All twelve strings of a guitar pull on a wire frame, and this part ties that frame to the tail of the body. 6,000 a year.

Datum: the corner of top and tail on the centre line; mm.
- The corner is rounded to 2. The tail is flat for 31 either side, with a solid wood block 60 wide and 22 thick behind it.
- A strap pin with a head 13 across sits on the tail, 56 down.
- The frame's cross wire is 4 thick, with its axis 24.5 in from the tail and no more than 6 above the top. It is straight for 29.5, then curves away at 8 radius on its centre line.
- The frame must swing freely, and cannot be threaded in from the end.
- Pull: 1,100 N toward the neck, rising 5.6°, for years.
- In plain view; touched by hands.

The simplest anchor is a hook over the body's edge: the pull presses its leg against the tail block, and screws only keep it there. One strip of 2 mm S355 sheet makes leg, plate and hinge. It is bent to a 2 mm inside radius to follow the rounded corner.

The leg is 36 wide and reaches 42 down, clear of the strap pin. Three 3.2 mm holes take 2.9 mm tapping screws.

The far end curls 290° round the wire at 2.15 mm inside radius. The gap left between its end and the plate is 0.7 mm, too narrow for the 4 mm wire, so the curl is closed with the frame in place. At 32 wide it runs 1.25 mm past the wire's straight part on each side. The wire has moved 0.1 mm there, inside the 0.15 mm clearance.

The pull bends the curl: 1,100 x 3.15 mm over 32 x 2 mm, plus direct tension, is about 180 MPa against 355. Nickel plating follows forming, so bends do not crack it. Cut square, the sheet's edges would be too sharp for hands, so the blank is tumbled until all of them are rounded by at least 0.3 mm. This is done before bending, while the curl's edges are still in reach. It widens the curl's gap to 0.8 mm, which still holds the wire. The program leaves the edges square and gives the rounding as a note.

CAD program (CadQuery, mm):

```python
"""Tail bracket. With less curl: the open hook, before it is closed round the frame."""

import cadquery as cq

EDGE_R = 2
BRACKET_SCREW = (2.9, 16)
CLEARANCE = {2: 2.2, 2.2: 2.4, 2.5: 2.7, 2.9: 3.2}
SHEET_T = 2  # edges drawn square: the blank is tumbled to round them all by at least 0.3 before it is bent
BRACKET_W, OVAL_W, OVAL_L, KNUCKLE_W, KNUCKLE_R, CURL, HINGE_Y = 36, 47, 21.5, 32, 2.15, 290, 24.5
BRACKET_LEG, BRACKET_SCREWS = 42, [(-7.5, -15), (7.5, -15), (0, -32)]
HINGE_Z = SHEET_T + KNUCKLE_R


def bracket_plate():
    """The oval that lies on the top, from the bend to the knuckle."""
    return (
        cq.Workplane("XY")
        .moveTo(-BRACKET_W / 2, EDGE_R)
        .lineTo(BRACKET_W / 2, EDGE_R)
        .threePointArc((OVAL_W / 2, OVAL_L / 2), (KNUCKLE_W / 2, OVAL_L))
        .lineTo(KNUCKLE_W / 2, HINGE_Y)
        .lineTo(-KNUCKLE_W / 2, HINGE_Y)
        .lineTo(-KNUCKLE_W / 2, OVAL_L)
        .threePointArc((-OVAL_W / 2, OVAL_L / 2), (-BRACKET_W / 2, EDGE_R))
        .close()
        .extrude(SHEET_T)
    )


def bracket_leg():
    """The leg that lies on the tail, from the bend down."""
    screws = (
        cq.Workplane("XZ")
        .pushPoints(BRACKET_SCREWS)
        .circle(CLEARANCE[BRACKET_SCREW[0]] / 2)
        .extrude(SHEET_T)
    )
    return (
        cq.Workplane("XZ")
        .moveTo(0, -(EDGE_R + BRACKET_LEG) / 2)
        .rect(BRACKET_W, BRACKET_LEG - EDGE_R)
        .extrude(SHEET_T)
        .edges("|Y")
        .edges("<Z")
        .fillet(BRACKET_W / 2 - 1)
        .cut(screws)
    )


bend = (
    cq.Workplane("XZ", origin=(0, EDGE_R, 0))
    .moveTo(0, SHEET_T / 2)
    .rect(BRACKET_W, SHEET_T)
    .revolve(90, (0, -EDGE_R), (1, -EDGE_R))
)
knuckle = (
    cq.Workplane("XZ", origin=(0, HINGE_Y, 0))
    .moveTo(0, SHEET_T / 2)
    .rect(KNUCKLE_W, SHEET_T)
    .revolve(CURL, (0, HINGE_Z), (1, HINGE_Z))
)

result = bracket_plate().union(bend).union(bracket_leg()).union(knuckle)
```
